A golf trolley's motor controller hangs under the frame's 30 mm wide spine, and this part carries it and takes away its heat. From the controller's centre, the spine offers fixing points 60 mm behind and 56 ahead; the 150 x 92 mm circuit board is held 3 mm below at (±70, ±41) and (±19, -41) and heats a 128 x 20 mm pad centred 21 behind; its cover, with a sealing rim of 157 x 99 mm, is fixed at (±84, ±36), and the body's floor hangs from two points at (±88, 0). A crossmember stands 66 mm behind, and cables up to 5 mm thick drop in front of it everywhere except within 18 mm of the centre line; the body allows 115 mm to each side, and 1,200 are needed a year.

Everything here bolts to one plane, so a flat plate does the job: 5052-H32 sheet, 3 mm thick, laser cut with no bends. Aluminium spreads the heat beyond the small pad. Through the pad itself, at 3 W/mK, the rise is 0.003 / (3 x 0.00256) = 0.4 K for each watt.

The plate is 194 mm wide, enough to reach the body floor's two screws, and extends past the cover's rim on every side so that the seal has a full face.

Its rear edge stops 54.5 mm behind the centre, which leaves 11.5 mm in front of the crossmember for the cables. Only a tongue 28 mm wide goes on to 65 mm, to reach the rear fixing point between them.

Ten M3 threads for board and cover are cut straight into the plate: 3 mm gives six turns, so no nuts are needed above it.

The model, in CadQuery:

```python
"""Heat spreader."""

import cadquery as cq

SIDES = (1, -1)  # right, left
SPREADER_T, SPREADER_SCREWS = 3, (-60, 56)
DRIVE_BOARD_HOLES = [(s * 70, y) for s in SIDES for y in (-41, 41)] + [(s * 19, -41) for s in SIDES]
CASE_SCREWS = [(s * 84, y) for s in SIDES for y in (-36, 36)]
TUB_CUPS = [(s * 88, 0) for s in SIDES]

PILOT = {2.9: 2.3, 3.5: 2.8, 4.2: 3.3}  # for tapping screws

# Blank with a screw tab at the front
plate = (
    cq.Workplane("XY")
    .polyline([(14, -65), (14, -54.5), (97, -54.5), (97, 63), (-97, 63), (-97, -54.5), (-14, -54.5), (-14, -65)])
    .close()
    .extrude(SPREADER_T)
)

# Rounded corners: plate, tab, and the inside corners between them
plate = plate.edges("|Z").edges("<X or >X").fillet(8)
plate = plate.edges("|Z").edges("<Y").fillet(4)
plate = plate.edges("|Z").edges(cq.selectors.BoxSelector((-15, -55, -1), (15, -54, SPREADER_T + 1))).fillet(3)

# Screw holes
result = (
    plate.faces(">Z")
    .workplane(origin=(0, 0, 0))
    .tag("top")
    .pushPoints([(0, y) for y in SPREADER_SCREWS])
    .hole(4.6)
    .workplaneFromTagged("top")
    .pushPoints(TUB_CUPS)
    .hole(PILOT[4.2])
    .workplaneFromTagged("top")
    .pushPoints(DRIVE_BOARD_HOLES + CASE_SCREWS)
    .hole(3)
)
```
